Butane vapour at 0.3 bar has to enter a burner as a fine, fast stream that draws in its own air. The part that forms the stream screws into the burner's rear face, which is 20 mm across and has an M10 × 1.5 thread on its axis. Measured from that face, the mixing bore begins 13 mm in, and the tip may not stand beyond that. A rubber hose of 4 mm bore arrives from behind, on the same axis, with 40 mm free for the part. The flow wanted is about 0.09 g/s. The joint must be gas-tight, and the part must unscrew with an ordinary spanner for cleaning. It sits at the cool end of the burner. One goes into each of 20 foggers a year.

The orifice is sized first. With butane at about 2.8 kg/m³ and a flow factor of 0.8, a 0.6 mm hole passes 0.8 × 0.283 mm² × √(2 × 30,000 × 2.8) = 0.093 g/s.

Everything lies on one axis, so the part is turned from brass hexagon bar in one piece. That leaves only the thread and the hose to seal, and C360 cuts cleanly at such a small drill size.

The 0.6 mm hole is only 2 mm long. Behind it a 2.5 mm bore runs to the hose end, so the fine drill has little depth to wander in. Thread and orifice are cut first, in one setting, which keeps the stream on the burner's axis.

The tip stands 10 mm in, short of the mixing bore. A 2.5 mm relief behind the thread lets the head seat on the burner's face. The thread doesn't hold back the 0.3 bar: that stays inside the part up to the tip, and the mixing bore beyond is open to the air. But a parallel thread isn't gas-tight when dry, so it goes in with a gas thread sealant that doesn't harden, put on afresh after each cleaning. The head is 14 mm across flats. The 12 mm hose barb has a 4.2 mm stem and a 5 mm ridge, which stretches the hose by a quarter and grips it.

The model, in OpenSCAD:

```openscad
// Gas jet.

$fn = 96;

BARB = [4.2, 5, 2.5, 12];  // every hose has a bore of 4; its barbs: stem, ridge, bore, long

JET_THREAD = [10, 10];
JET_HEAD = [14, 6];
JET_RELIEF = [7.8, 2.5];
JET_RIDGE = 4;
JET_D = 0.6;
JET_TAIL = -JET_HEAD[1] - BARB[3];

eps = 0.01;

// A half section (radius, z), revolved about z.
module turned(profile) {
    rotate_extrude() polygon(profile);
}

module gas_jet() {
    thread = JET_THREAD[0] / 2;
    length = JET_THREAD[1];
    stem = BARB[0] / 2;
    ridge = BARB[1] / 2;
    bore = BARB[2] / 2;
    neck = JET_TAIL + JET_RIDGE;
    relief = JET_RELIEF[0] / 2;

    difference() {
        union() {
            // the relief starts just inside the head
            turned([
                [0, JET_TAIL], [stem - 0.2, JET_TAIL],
                [ridge, neck - 0.5], [ridge, neck], [stem, neck],
                [stem, -eps], [relief, -eps], [relief, JET_RELIEF[1]],
                [thread, JET_RELIEF[1]], [thread, length - 1],
                [thread - 1, length], [0, length]
            ]);
            translate([0, 0, -JET_HEAD[1]])
                cylinder(h = JET_HEAD[1], r = JET_HEAD[0] / 2 / cos(30), $fn = 6);
        }
        turned([
            [0, JET_TAIL - eps], [bore, JET_TAIL - eps],
            [bore, length - 2.6], [JET_D / 2, length - 2],
            [JET_D / 2, length + eps], [0, length + eps]
        ]);
    }
}

gas_jet();
```
